Wanted: a sliding door for the outlet of a feed mixing tub, 100 a year.

The tub's wall is a cylinder of 574 mm outside radius that leans forward by 16 degrees. Positions are along and around its axis. In the middle of the door the level floor lies 165 mm up that axis.
- Doorway: 440 mm wide, 380 high above the floor.
- Guides: a spacer bar 30 mm wide at 26.6 degrees either side. Between its plastic strips, which are flat, 64 mm wide and centred on the bar, the door has a slot from 3 to 11 mm off the wall, measured at the bar's middle.
- Travel: 400 mm up the wall. Shut, the door rests on the floor.
- Actuator: 3 kN along the wall, on two lugs welded to the door; their pin lies 620 mm from the axis.
- Feed presses outward with up to 4.6 kPa.
- Acid, grit, hosing.

The door slides along a round wall, so it is a piece of a larger cylinder about the same axis: 583.5 mm outside radius, 5 mm thick, 4.5 mm off the wall. It has play on both faces in the 8 mm slot, which grit needs.

It spans 24.8 degrees either side. That laps the doorway by about 20 mm at each edge and leaves 3 mm to the spacer bars. It stands 410 mm above the floor, 30 more than the opening. Lifted by 400 mm, it clears the opening by about 20 in the middle and 9 at the sides.

The lower edge is cut on a 16 degree slant, so it meets the level floor along its whole width. A square cut would leave a gap for feed.

Even as a flat plate 490 mm wide it would see only 33 MPa from the feed: 0.0046 x 490² / 8 over 5² / 6. 304 sheet, laser cut and rolled, suits the acid and takes the lugs' welds.

The model, in CadQuery:

```python
"""Door."""

import math
import cadquery as cq

TUB_R = 570
TUB_T = 4
TUB_LEAN = {1: 16, -1: 22}
DOOR_T = 5
DOOR_H = 410
DOOR_HALF = 24.8
DOOR_GAP = 4.5  # from the wall; the door runs between acetal strips, with 2.4 of play across it and 3 at each edge
SILL = (TUB_R + TUB_T) * math.tan(math.radians(TUB_LEAN[1]))  # how far up its own axis the front wall meets the floor


def cos(a):
    return math.cos(math.radians(a))


def sin(a):
    return math.sin(math.radians(a))


def tan(a):
    return math.tan(math.radians(a))


def rolled(r, t, half, side_view):
    """Sheet rolled about z to the outside radius r, half so many degrees each way from x. Its edges are square to it; side_view is its outline seen along y."""
    low, high = min(c[1] for c in side_view) - 1, max(c[1] for c in side_view) + 1
    sector = (
        cq.Workplane("XY", origin=(0, 0, low))
        .lineTo(r * cos(half), -r * sin(half))
        .threePointArc((r, 0), (r * cos(half), r * sin(half)))
        .close()
        .extrude(high - low)
    )
    side = cq.Workplane("XZ").polyline(side_view).close().extrude(2 * r, both=True)
    face = sector.intersect(side).faces("%CYLINDER").val()
    return cq.Solid.makeSolid(face.thicken(-t).Shells()[0])


TUB_OUT = TUB_R + TUB_T
DOOR_R = TUB_OUT + DOOR_GAP + DOOR_T

slope = tan(TUB_LEAN[1])
door = rolled(
    DOOR_R,
    DOOR_T,
    DOOR_HALF,
    [
        (TUB_OUT / 2, TUB_OUT / 2 * slope),
        (TUB_OUT + 20, (TUB_OUT + 20) * slope),
        (TUB_OUT + 20, SILL + DOOR_H),
        (TUB_OUT / 2, SILL + DOOR_H),
    ],
)

result = cq.Workplane(obj=door)
```
